Type and serial number must stay readable on a metal plug that slides in and out of a close-fitting cage at least 50 times, at 0 to 70 C. The plug has a recess for this, 27.3 mm long, 16 mm wide and 0.15 mm deep, with 0.5 mm corners; a second, narrow marking takes the first 6.4 mm of its length. Nothing may stand above the recess's rim, and 200,000 plugs a year need one each.

Depth settles this one. The recess is 0.15 mm deep, so a polyester film that is 0.1 mm thick with its adhesive lies 0.05 mm below the rim and the cage rubs on metal, not on print. Paper would be cheaper, but it tears and scuffs more easily.

The label is 17.6 x 15.2 mm. That leaves 0.4 mm on each side of the 16 mm recess for placing it, and uses most of the 20.9 mm of free length. The corners have a 0.5 mm radius, like the recess, because sharp corners of film lift first. A steel-rule die cuts the outline in one stroke, and adhesive holds it.

CAD program (FreeCAD, mm):

```python
"""Label. x runs from the plug's tip, and the recess from x = 21.7 to 49; z = 0 is the recess's floor."""

import FreeCAD as App
import Part
from FreeCAD import Vector

CORNER_R = 0.5
LABEL_T, LABEL_W = 0.1, 15.2
LABEL = (29.9, 47.5)

x0, x1 = LABEL

label = Part.makeBox(x1 - x0, LABEL_W, LABEL_T, Vector(x0, -LABEL_W / 2, 0))
upright = [e for e in label.Edges if e.BoundBox.ZLength > LABEL_T / 2]
result = label.makeFillet(CORNER_R, upright)

Part.show(result)
```
